Under the tube of a pool cleaner's head an ASA box holds a zinc-plated steel bar, and this part has to close it for good and keep the water out. Depths count from the tube's axis. The box's rim lies at 43 mm; it is 39 mm wide and 49 long with 4 mm corners and 2.5 mm walls. The bar weighs 195 g, is 30 mm wide and up to 41 long, rests against the tube and reaches down to 49.1 mm, so it stands 6.1 mm proud of the rim. The head jolts several times a second, and the bar must not rattle. Chlorinated water surrounds it all, and 30,000 are needed a year.

The same ASA as the box lets me weld the joint ultrasonically. An energy director 0.35 mm high and 0.5 wide runs round the middle of the 2.5 mm rim.

Because the bar stands proud, the cover is a dome 10.5 mm deep with 2.5 mm of floor, which leaves 1.9 mm under the bar. Two pointed ribs, 32 mm long, fill that gap and reach 0.3 mm too far. As the director collapses they are crushed on the steel, and this takes up the bar's tolerance and stops the rattle. Two tongues reach 2 mm into the box beside the bar and locate the cover sideways before the horn comes down. Along the tube they leave it free, for they are 25 mm long and the box is 44 mm long inside; a slip of 1 mm would bring the director to the rim's edge. So the welding nest needs a stop at each end of the cover, to hold it within 0.2 mm.

The sides draw in all the way from the rim, so a plain two-plate mould parted there releases it. The director is cut in the core half.

The part in build123d (millimetres):

```python
"""Weight cover."""

from build123d import *

DIRECTOR_H, DIRECTOR_W, DIRECTOR_TIP = 0.35, 0.5, 0.06  # energy director, on ASA
WALL = 2.5
BODY_R = 27
BOX_FROM, BOX_TO, BOX_RIM_Y = 71, 120, 43
BOX_HALF_W = 19.5
BOX_CORNER = 4
COVER = [(0, 0, 0), (3.5, 0.5, 0.1), (7, 2.4, 0.7), (9.5, 5.6, 2), (10.5, 9, 4)]  # depth from the rim, drawn in at the sides and at the ends
WEIGHT_W = 30
WEIGHT_H = 22
WEIGHT_L = 38
WEIGHT_CRUSH = 0.3  # of the cover's ribs on the weight
SIDES = (1, -1)


def outline(plane, *corners):
    """A closed sketch through corners (u, v) or (u, v, corner radius)."""
    with BuildSketch() as flat:
        Polygon(*[c[:2] for c in corners], align=None)
        for u, v, radius in (c for c in corners if len(c) == 3):
            fillet(flat.vertices().sort_by_distance((u, v, 0))[0], radius)
    return plane * flat.sketch


def box_plan(y, half_w, start, end, inset=0):
    """The weight box's outline at a depth y under the tube; its ends are crowned for draft."""
    x, a, b, radius, crown = half_w - inset, start + inset, end - inset, max(BOX_CORNER - inset, 1), 0.3
    return outline(Plane.XZ.offset(-y), (0, a - crown, 60), (x, a, radius), (x, b, radius), (0, b + crown, 60), (-x, b, radius), (-x, a, radius))


rib_tip, floor = BODY_R + 0.1 + WEIGHT_H - WEIGHT_CRUSH, BOX_RIM_Y + COVER[-1][0] - WALL
middle = (BOX_FROM + BOX_TO) / 2
with BuildPart() as cover:
    loft([box_plan(BOX_RIM_Y + depth, BOX_HALF_W - side, BOX_FROM + end, BOX_TO - end) for depth, side, end in COVER])
    shrink = 1 - WALL / COVER[-1][0]
    loft([box_plan(BOX_RIM_Y + depth * shrink, BOX_HALF_W - side * shrink, BOX_FROM + end / 4, BOX_TO - end / 4, WALL) for depth, side, end in COVER], mode=Mode.SUBTRACT)
    # The energy director runs all round the rim
    with BuildPart():
        for edge, mode in ((-1, Mode.ADD), (1, Mode.SUBTRACT)):
            loft([box_plan(y, BOX_HALF_W, BOX_FROM, BOX_TO, (WALL + edge * width) / 2) for y, width in
                  ((BOX_RIM_Y - DIRECTOR_H, DIRECTOR_TIP), (BOX_RIM_Y, DIRECTOR_W))], ruled=True, mode=mode)
    # Two pointed ribs are crushed on the weight as the director collapses, and hold it tight; two tongues locate the cover sideways
    for side in SIDES:
        rib = [(-0.7, floor + 1), (-0.7, floor - 0.1), (-0.1, rib_tip), (0.1, rib_tip), (0.7, floor - 0.1), (0.7, floor + 1)]
        extrude(outline(Plane.XY.offset(middle), *[(side * WEIGHT_W / 6 + x, y) for x, y in rib]), amount=WEIGHT_L / 2 - 3, both=True)
    inner, outer = WEIGHT_W / 2 + 0.1, BOX_HALF_W - WALL
    for side in SIDES:
        tongue = outline(Plane.XY.offset(middle), *[(side * x, BOX_RIM_Y + y) for x, y in ((inner + 0.1, -2), (outer - 0.35, -2), (outer - 0.05, 0), (outer + 0.5, 0.6), (outer - 0.5, 5.5), (inner - 0.1, 5.5))])
        extrude(tongue, amount=WEIGHT_L / 3, both=True)

result = cover.part
```
